This end piece of a linear slide ties two 30 mm guide shafts together, holds the ball screw's fixed bearing and carries the motor. The shafts lie 50 mm to each side of the screw, level with it, and end 39 mm behind the inner face. They must be releasable for alignment. The bearing is 42 mm in diameter and 25 mm long, with its front 12 mm behind the inner face; an M45 x 1.5 ring holds it. Behind it turns a nut, 32 mm in diameter and 12 mm long, with radial lock screws 42 mm behind the inner face.

The motor's coupling housing has a 55 mm spigot, which needs a recess 3 mm deep, and M8 bolts on 55 x 40 mm. A belt housing may use M6 bolts at ±51.5 mm across, 22 mm above and 25 mm below the screw. A bellows' frame may be held against the inner face by M3 screws at ±86 mm across, level with the screw. The bed is 44 mm below the screw, the payload 34 mm above. Thrust is 2 kN both ways. Yearly need: 500.

Bearing, nut and the spigot's recess add up to 12 + 25 + 12 + 3 = 52 mm, while the shafts need only 39 mm. The block is therefore 39 mm thick, with a 72 mm wide boss that stands 13 mm further out for the motor. It is milled from 6061-T6 bar, 180 mm wide and 61 mm high, clear of bed and payload.

The 42 mm seat is bored from inside and ends at a shoulder round a 33 mm throat, so motor-ward thrust goes straight into the block. The nut turns in the throat with 0.5 mm around it. A 7 mm hole from above reaches its lock screws.

Each shaft seat has a 2 mm slit to the side, crossed by an M14 screw 25 mm outboard. At 40 Nm that screw pulls about 40 / (0.2 x 0.014) = 14 kN. The slits are cut last, after the bores.

The model, in build123d:

```python
"""Drive block."""

import math
from build123d import *

WIDTH = 180
SHAFT_D, SHAFT_Y = 30, 50
EDGE = 0.5  # chamfer on outer edges and at the mouths of bores
SINK = 0.3  # countersink at the mouths of tapped holes
PITCH = {3: 0.5, 4: 0.7, 6: 1, 8: 1.25, 12: 1.75, 14: 2}  # ISO metric coarse
CORE = {3: 2.5, 4: 3.3, 6: 5, 8: 6.8, 12: 10.2, 14: 12}
CLEAR = {3: 3.4, 4: 4.5, 8: 9, 14: 15}
DRILL_POINT = 140
SIDES = (-1, 1)
BLOCK_H = 61
DRIVE_T = 39
BOSS_W, BOSS_T = 72, 13
SLIT = 2
CLAMP = 14
CLAMP_Y = 75
CLAMP_BORE = 24
CLAMP_SINK = 15
DRIVE_CLAMP_X = -26
PILOT_D, PILOT_T = 55, 3  # motor face: H7 centring recess
MOTOR_TAP, MOTOR_TAP_L, MOTOR_HOLES = 8, 14, (55, 40)
BELT_TAP, BELT_TAP_L, BELT_Y, BELT_Z = 6, 9, 51.5, (22, -25)  # for a side drive's housing
THROAT_D = 33
PIN_HOLE_D, PIN_HOLE_X = 7, -43.5  # a pin through it holds the slotted nut, and a key reaches the nut's set screws
FRAME_Y = 86  # screws of the bellows' frames
FRAME_SCREW = 3
FIXED_D = 42
FIXED_W = 25
FIXED_X = -12
UNDERCUT_W = 3
BEARING_RING_D = 45
BEARING_RING_TAP = 10
HIGH = (Align.CENTER, Align.CENTER, Align.MAX)


def facing(at, out):
    """A place whose z points out of a face."""
    return Plane(origin=at, z_dir=out).location


def drill_depth(d, thread_length):
    """A blind tapped hole is drilled three pitches deeper than its thread."""
    return thread_length + 3 * PITCH[d]


def drilled(places, d, depth, sink=0):
    with Locations(*places):
        Cylinder(d / 2, depth, align=HIGH, mode=Mode.SUBTRACT)
        if sink:
            Cone(d / 2, d / 2 + sink, sink, align=HIGH, mode=Mode.SUBTRACT)


def pointed(places, d, depth):
    """A hole that ends in the drill's point."""
    drilled(places, d, depth)
    with Locations(*places), Locations((0, 0, -depth)):
        Cone(0, d / 2, d / 2 / math.tan(math.radians(DRILL_POINT / 2)), align=HIGH, mode=Mode.SUBTRACT)


def tapped(places, d, length):
    drilled(places, d, length, SINK)
    pointed(places, CORE[d], drill_depth(d, length))


def shaft_clamps(way, thickness, clamp_x):
    """In a block that reaches that way from its inner face: two shaft seats, each slit to the side, with a screw across the slit."""
    drilled([facing((0, side * SHAFT_Y, 0), (-way, 0, 0)) for side in SIDES], SHAFT_D, thickness, EDGE)
    for x, out in ((0, -way), (way * thickness, way)):
        drilled([facing((x, side * FRAME_Y, 0), (out, 0, 0)) for side in SIDES], CLEAR[FRAME_SCREW], thickness, SINK)
    tops = [(clamp_x, side * CLAMP_Y, BLOCK_H / 2) for side in SIDES]
    drilled(tops, CLAMP_BORE, CLAMP_SINK, SINK)
    drilled(tops, CLEAR[CLAMP], (BLOCK_H + SLIT) / 2)
    drilled(tops, CLAMP, BLOCK_H)
    with Locations([(way * thickness / 2, side * (SHAFT_Y + WIDTH / 2) / 2, 0) for side in SIDES]):
        Box(thickness, WIDTH / 2 - SHAFT_Y, SLIT, mode=Mode.SUBTRACT)


face_x = -DRIVE_T - BOSS_T
with BuildPart() as block:
    with BuildSketch():
        Rectangle(DRIVE_T, WIDTH, align=(Align.MAX, Align.CENTER))
        Rectangle(DRIVE_T + BOSS_T, BOSS_W, align=(Align.MAX, Align.CENTER))
    extrude(amount=BLOCK_H / 2, both=True)
    roots = block.edges().filter_by(Axis.Z).filter_by(lambda e: abs(e.center().X + DRIVE_T) < 0.1 and abs(e.center().Y) < SHAFT_Y)
    chamfer([e for e in block.edges() if e not in roots], EDGE)
    shaft_clamps(-1, DRIVE_T, DRIVE_CLAMP_X)
    # Motor face
    motor_face = [facing((face_x, 0, 0), (-1, 0, 0))]
    drilled(motor_face, PILOT_D, PILOT_T, EDGE)
    drilled(motor_face, THROAT_D, -face_x)
    tapped([facing((face_x, a * MOTOR_HOLES[0] / 2, b * MOTOR_HOLES[1] / 2), (-1, 0, 0)) for a in SIDES for b in SIDES], MOTOR_TAP, MOTOR_TAP_L)
    tapped([facing((-DRIVE_T, side * BELT_Y, z), (-1, 0, 0)) for side in SIDES for z in BELT_Z], BELT_TAP, BELT_TAP_L)
    drilled([(PIN_HOLE_X, 0, BLOCK_H / 2)], PIN_HOLE_D, BLOCK_H / 2, SINK)
    # The fixed bearing goes in from inside, behind a threaded ring
    inner_face = [facing((0, 0, 0), (1, 0, 0))]
    drilled(inner_face, FIXED_D, FIXED_W - FIXED_X)
    drilled(inner_face, BEARING_RING_D, BEARING_RING_TAP, SINK)
    drilled([facing((-BEARING_RING_TAP, 0, 0), (1, 0, 0))], BEARING_RING_D + 0.5, UNDERCUT_W)

result = block.part
```
